Inside a small cord-driven hook, this piece joins a side lever to the heel of the moving finger, and a spring acts on it to open the finger. Datum: the lever's pin at half opening, x forward.

- Both pins are 4 mm. The finger's pin lies 42 mm ahead and 5.5 mm to the side.
- The spring is 8 mm outside, 6.4 mm inside and 23 mm long here. It bears at its rear on a fixed 3 mm pin, whose centre is 40.5 mm behind the datum, and must push this piece forward with 11 to 20 N.
- Travel, on cranks of 15 mm: 4.6 mm forward (18°), 6.8 mm back (27°), and with that up to 1.6 mm sideways, toward the finger pin's side.
- The cord, through the lever, pulls it back with up to 120 N.
- The slot it slides in is 4.6 mm high. From 7 mm ahead of the datum rearward it opens into a room for the spring, 8.6 mm high and 15.3 mm wide.
- One per hook, 20 a year.

A 4 mm flat piece leaves 0.3 mm of play above and below in the slot. The pull of 120 N is greatest in effect beside a pin hole: (9 − 4.3) × 4 = 19 mm², so about 6 MPa. PETG carries that easily when the piece is printed solid and flat, with the layers along the pull.

Behind the lever's pin the link widens into a frame, 13 mm across, with a window for the spring. The spring lies straight behind the lever's pin and needs no separate arm. A peg, 4.4 mm wide, enters its front coil and keeps it in place.

The fixed pin stands in the same window. Behind it 5 mm stay free, so the frame does not strike the pin when the finger opens fully: 5 − 4.6 leaves 0.4 mm. At each side of the pin (8.4 − 3) / 2 = 2.7 mm are free, for a sideways travel of 1.6 mm. The holes are 4.3 mm, to turn freely as printed.

The model, in build123d:

```python
"""Link. It lies on z = 0 with the lever's pin at (-54, 2); x runs to the rear, against the brief's x."""

import math
from build123d import *

PRINT_PLAY = 0.3
PIVOT_D = 4
PIN_D = 3
SMALL_PIVOT = (-96, 22.5)
CRANK_L = 15
SIDE_PIVOT = (-54, 17)
LINK_W = 9
LINK_Z = (-3.8, 0.2)
SPARE_SPRING = (0.8, 8)
SPARE_SPRING_X = (-38, -15)
LINK_PEG = (3, 4.4)
LINK_FRAME_W = 13
LINK_TRAVEL = 5


def polar(radius, angle, centre=(0, 0)):
    return centre[0] + radius * math.cos(math.radians(angle)), centre[1] + radius * math.sin(math.radians(angle))


def corner_edges(corners, closed=True):
    """Lines through corners (coordinates, then a radius), joined by tangent arcs."""
    points, stations = [Vector(*corner[:-1]) for corner in corners], []
    for k, (point, corner) in enumerate(zip(points, corners)):
        if not corner[-1]:
            stations.append((point, None, point))
            continue
        back, on = (points[k - 1] - point).normalized(), (points[(k + 1) % len(points)] - point).normalized()
        half = math.radians(back.get_angle(on)) / 2
        leg = corner[-1] / math.tan(half)
        stations.append((point + back * leg, point + (back + on).normalized() * corner[-1] * (1 / math.sin(half) - 1), point + on * leg))
    edges = []
    for k, (start, middle, end) in enumerate(stations):
        if k or closed:
            edges.append(Edge.make_line(stations[k - 1][2], start))
        if middle is not None:
            edges.append(Edge.make_three_point_arc(start, middle, end))
    return edges


def outline(corners):
    face = Face(Wire(corner_edges(corners)))
    return face if face.normal_at().Z > 0 else -face


def oblong(x0, x1, y0, y1, radius=0):
    return outline([(x0, y0, radius), (x1, y0, radius), (x1, y1, radius), (x0, y1, radius)])


def arm(a, ra, b, rb):
    """Two rounds and their tangents."""
    way, spread = math.degrees(math.atan2(b[1] - a[1], b[0] - a[0])), math.degrees(math.acos((ra - rb) / math.dist(a, b)))
    with BuildSketch(mode=Mode.PRIVATE) as sketch:
        with BuildLine():
            first = ThreePointArc(*[polar(ra, way + turn, a) for turn in (spread, 180, -spread)])
            second = ThreePointArc(*[polar(rb, way + turn, b) for turn in (-spread, 0, spread)])
            Line(first @ 1, second @ 0)
            Line(second @ 1, first @ 0)
        make_face()
    return sketch.sketch


LINK_PINS = [(x, y - CRANK_L) for x, y in (SMALL_PIVOT, SIDE_PIVOT)]
LINK_Y = LINK_PINS[1][1]

x0, x1, (peg, width) = SPARE_SPRING_X[0], SPARE_SPRING_X[1] + PIN_D + LINK_TRAVEL, LINK_PEG
with BuildPart() as link:
    with BuildSketch():
        add(arm(LINK_PINS[0], LINK_W / 2, LINK_PINS[1], LINK_W / 2))
        add(arm(LINK_PINS[1], LINK_W / 2, (x0, LINK_Y), LINK_W / 2))
        with Locations((0, LINK_Y)):
            add(oblong(x0 - 4, x1 + 3, -LINK_FRAME_W / 2, LINK_FRAME_W / 2, 2))
            add(oblong(x0, x1, -SPARE_SPRING[1] / 2 - 0.2, SPARE_SPRING[1] / 2 + 0.2), mode=Mode.SUBTRACT)
            add(oblong(x0 - 2, x0 + peg, -width / 2, width / 2, 1))
        with Locations(*LINK_PINS):
            Circle((PIVOT_D + PRINT_PLAY) / 2, mode=Mode.SUBTRACT)
    extrude(amount=LINK_Z[1] - LINK_Z[0])

result = link.part
```
